A disc magnet, 6 mm across and 1.5 mm thick, magnetised across its diameter, tells a sensor chip the angle of a motor shaft. Design what fixes it to the shaft.

The steel shaft ends in a stub of 2.52 mm diameter, 1.5 mm long, behind a 3 mm shoulder. Measured from the stub's end away from the shaft, the magnet must lie from 0.05 to 1.55 mm, in line with the shaft. The chip's board begins at 3.1 mm, so nothing may stand out past the magnet. A circlip sits 0.5 mm beyond the shoulder, and the bore around is 19.6 mm wide.

The shaft turns at up to 3,490 rpm and the place may reach about 100 °C. The part must not weaken the magnet's field at the chip. Yearly number: 1,500.

Steel round the magnet would short its field, so the holder is brass, which also turns quickly from bar. Pocket and bore are cut in one holding, which puts the magnet in line with the shaft.

The bore is 2.5 mm and presses on the stub by 0.02 mm. From 20 to 100 °C brass opens only about 2.5 x 8e-6 x 80 = 0.002 mm more than the steel, so the grip stays. The holder is pushed up to the shaft's shoulder, which sets the magnet's height. The two meet over a ring only 0.05 mm wide, so the last push must be gentle.

The pocket is 6.05 mm across, with room for adhesive, and 1.5 mm deep, so the magnet ends flush with the rim. With the stub's 1.5 mm and the 0.05 mm gap the holder is 3.05 mm long. An outside of 7.6 mm leaves a wall of 0.78 mm round the magnet.

The model, in FreeCAD:

```python
"""Magnet holder. z = 0 is the rim flush with the magnet's outer face; z rises toward the shaft, whose stub ends at z = 1.55."""

import FreeCAD as App
import Part
from FreeCAD import Vector

EDGE = 0.2
BOND = 0.05
END_PLAY = 0.05  # gap between the stub's end and the magnet
STUB_D = 2.5
STUB_H = 1.5
HOLDER_D, MAGNET_D, MAGNET_H = 7.6, 6, 1.5
HOLDER_H = MAGNET_H + END_PLAY + STUB_H


def rims(shape, *places):
    """The circular edges at each (diameter, height)."""
    circles = [e for e in shape.Edges if isinstance(e.Curve, Part.Circle)]
    return [e for e in circles for d, z in places if abs(2 * e.Curve.Radius - d) < 1e-4 and abs(e.Curve.Center.z - z) < 1e-4]


holder = Part.makeCylinder(HOLDER_D / 2, HOLDER_H)
holder = holder.cut(Part.makeCylinder(STUB_D / 2, HOLDER_H + 2, Vector(0, 0, -1)))
holder = holder.cut(Part.makeCylinder((MAGNET_D + BOND) / 2, MAGNET_H))
holder = holder.makeChamfer(EDGE, rims(holder, (HOLDER_D, HOLDER_H), (STUB_D, HOLDER_H), (MAGNET_D + BOND, 0)))

result = holder
Part.show(result)
```
